Needed: one blade of a two-bladed folding propeller that turns clockwise, seen from above, and lifts a spraying drone. The shop fits 1,200 a year.

- The blade pivots on an upright bush of 7.96 mm, 37 mm from the shaft. The tip runs at 381 mm radius.
- Hub and top plate stand 9.7 mm apart at the pivot. Two 0.5 mm washers and a spring 0.7 mm high share that gap.
- The hub's middle block comes within 17 mm of the pivot, and the blade must swing 106° each way past it.
- Hover with a full tank is at about 2,700 rpm and the peak at 4,200 rpm, when each blade lifts 75 N.
- Blades are swapped in the field, so all must be alike in shape and weight.
- Sun, fertiliser and grit.

Centrifugal pull rules the root. At 4,200 rpm I estimate it at 2.2 kN, many times the lift. The blade is injection-moulded in 30% glass-filled nylon, which repeats shape and weight.

The root is a disc 28 mm across and 8 mm thick; it fills the gap left by washers and spring and clears the hub's block by 3 mm. Its eye is moulded shut and drilled to 8.1 mm afterwards, so no weld line forms where the pull is taken. Grooves underneath follow the pull and leave ribs and a 3.7 mm skin, which keeps the thick root from sinking. Some 142 mm² remain across the eye: 16 MPa.

From 12 mm out the blade rises by 2°. The pull then tries to straighten it downward, against the bending by lift.

It is about 54 mm wide a quarter of the way out and 20 mm at its rounded tip, and its twist falls from about 20° to 9°, since the tip moves fastest. The leading edge lies on the clockwise side.

CAD program (FreeCAD, mm):

```python
"""Blade CW. The origin lies on the pivot's axis, at half the root's height; the blade runs out along +x, and +z is up."""

import math
import FreeCAD as App
import Part
from FreeCAD import Vector

PROP_D = 762
PIVOT_X = 37
BLADE_ROOT_D, BLADE_ROOT_T, BLADE_EDGE = 28, 8, 0.8
BLADE_CONE, BLADE_CONE_X = 2, 12  # the blade rises from its neck, so that its pull offsets the bending by its lift
BLADE_GATE = (3.5, 3)  # wide and high, at the heel
BLADE_SKIN, BLADE_GROOVE, BLADE_GROOVE_YS, BLADE_GROOVE_XS = 3.7, 2, (3, 9), (7, 58)  # ribs under root and neck
BUSH_D = 8
BLADE_L, BLADE_TIP_W, BLADE_TIP_R, BLADE_STATIONS = PROP_D / 2 - PIVOT_X, 22, 8, 41
BLADE = [(7, 11, -11, 7.4, 0), (17, 13.5, -12, 7.4, 0), (35, 18.5, -17.5, 6.8, 11), (66, 24, -31, 4.8, 21), (115, 24.5, -28.5, 4.5, 19.5),
         (200, 21.5, -22, 3.8, 14), (280, 16, -15.5, 2.9, 11), (BLADE_L + 1, 9.5, -9.5, 1.9, 9)]
Z = Vector(0, 0, 1)


def between(a, b, share):
    return tuple(u + (v - u) * share for u, v in zip(a, b))


def faired(rows, count):
    """Evenly spaced stations along a table's first column, on the fair curve that rounds off the table's corners."""
    for _ in range(7):
        rows = [rows[0], *[between(a, b, share) for a, b in zip(rows, rows[1:]) for share in (0.25, 0.75)], rows[-1]]
    along, stations = [row[0] for row in rows], []
    for n in range(1, count - 1):
        at = along[0] + (along[-1] - along[0]) * n / (count - 1)
        k = next(i for i, x in enumerate(along) if x > at)
        stations.append(between(rows[k - 1], rows[k], (at - along[k - 1]) / (along[k] - along[k - 1])))
    return [rows[0], *stations, rows[-1]]


def blade_section(hand, x, lead, trail, thick, angle):
    """An aerofoil with a round nose, a fuller back than face, and a blunt trailing edge."""
    rise, camber = math.tan(math.radians(angle)), 0.25 * min(angle / 7, 1)
    cone = max(x - BLADE_CONE_X, 0) * math.tan(math.radians(BLADE_CONE))

    def point(u, side):
        y = lead + (trail - lead) * u
        depth = 2.6 * math.sqrt(u) * (1 - u) * (thick - BLADE_EDGE / 3)
        return Vector(x, hand * y, cone + y * rise + side * (depth * (0.5 + side * camber) + u * BLADE_EDGE / 2))

    steps = (1, 0.75, 0.5, 0.28, 0.12, 0.03)
    points = [*[point(u, 1) for u in steps], point(0, 1), *[point(u, -1) for u in steps[::-1]]]
    curve = Part.BSplineCurve()
    curve.interpolate(Points=points, Parameters=[float(i) for i in range(len(points))])
    return Part.Wire([curve.toShape(), Part.makeLine(points[-1], points[0])])


def blade_aerofoil(hand):
    sections = [blade_section(hand, *row) for row in faired(BLADE, BLADE_STATIONS)]
    return Part.makeLoft(sections, True, False, False, 8)


def blade_tip():
    """The waste round a square tip with rounded corners."""
    r, w = BLADE_TIP_R, BLADE_TIP_W
    x, y = BLADE_L - r, w / 2 - r  # centre of the corner's arc
    k = r * math.sqrt(0.5)
    outline = Part.makePolygon([Vector(x, -w / 2, 0), Vector(x, -w, 0), Vector(BLADE_L + r, -w, 0),
                                Vector(BLADE_L + r, w, 0), Vector(x, w, 0), Vector(x, w / 2, 0)])
    edges = [
        *outline.Edges,
        Part.Arc(Vector(x, w / 2, 0), Vector(x + k, y + k, 0), Vector(BLADE_L, y, 0)).toShape(),
        Part.makeLine(Vector(BLADE_L, y, 0), Vector(BLADE_L, -y, 0)),
        Part.Arc(Vector(BLADE_L, -y, 0), Vector(x + k, -y - k, 0), Vector(x, -w / 2, 0)).toShape(),
    ]
    return Part.Face(Part.Wire(edges)).extrude(Vector(0, 0, w))


def blade_form(hand):
    r, h = BLADE_ROOT_D / 2, BLADE_ROOT_T / 2
    points = [(0, -h), (r - 0.2, -h), (r, 0), (r - 0.2, h), (0, h), (0, -h)]
    section = Part.Face(Part.makePolygon([Vector(0, y, z) for y, z in points]))
    root = section.revolve(Vector(0, 0, 0), Z, 360)
    return root.fuse(blade_aerofoil(hand)).cut(blade_tip())


def blade_grooves(form):
    """They run the way of the pull, the outer one round the eye, and leave ribs as thick as the skin."""
    (inner, outer), (start, stop), deep = BLADE_GROOVE_YS, BLADE_GROOVE_XS, BLADE_ROOT_T
    wide = BLADE_GROOVE / 2
    narrow = wide - 2 * deep * math.tan(math.radians(1))

    def section(x, y):
        return Part.Face(Part.makePolygon([Vector(x, y - wide, -deep), Vector(x, y + wide, -deep),
                                           Vector(x, y + narrow, deep), Vector(x, y - narrow, deep),
                                           Vector(x, y - wide, -deep)]))

    def round_end(x, y, turn):
        base = Vector(x, y, -deep)
        return Part.makeCone(wide, narrow, 2 * deep, base, Z, 180).rotated(base, Z, turn)

    bend = section(0, outer).revolve(Vector(0, 0, 0), Z, 180)
    pieces = []
    for x, y in ((0, outer), (0, -outer), (start, inner), (start, -inner)):
        pieces += [section(x, y).extrude(Vector(stop - x, 0, 0)), round_end(stop, y, -90)]
        if x == start:
            pieces.append(round_end(start, y, 90))
    grooves = bend.multiFuse(pieces).removeSplitter()
    return grooves.common(form.translated(Vector(0, 0, -BLADE_SKIN)))


def blade_moulding(hand):
    """At 4200 rpm the 2.2 kN pull gives 16 MPa across the eye, and with the lift 20 MPa in the neck."""
    form = blade_form(hand)
    blade = form.cut(blade_grooves(form))
    # the gate is cut off flush with this land
    wide, high = BLADE_GATE
    land = Part.makeBox(2, wide, high, Vector(-BLADE_ROOT_D / 2, -wide / 2, -high / 2))
    return blade.fuse(land)


hand = -1

# the eye is moulded shut and drilled, so that it has no weld line
eye = Part.makeCylinder((BUSH_D + 0.1) / 2, BLADE_ROOT_T + 2, Vector(0, 0, -BLADE_ROOT_T / 2 - 1))

result = blade_moulding(hand).cut(eye)
Part.show(result)
```
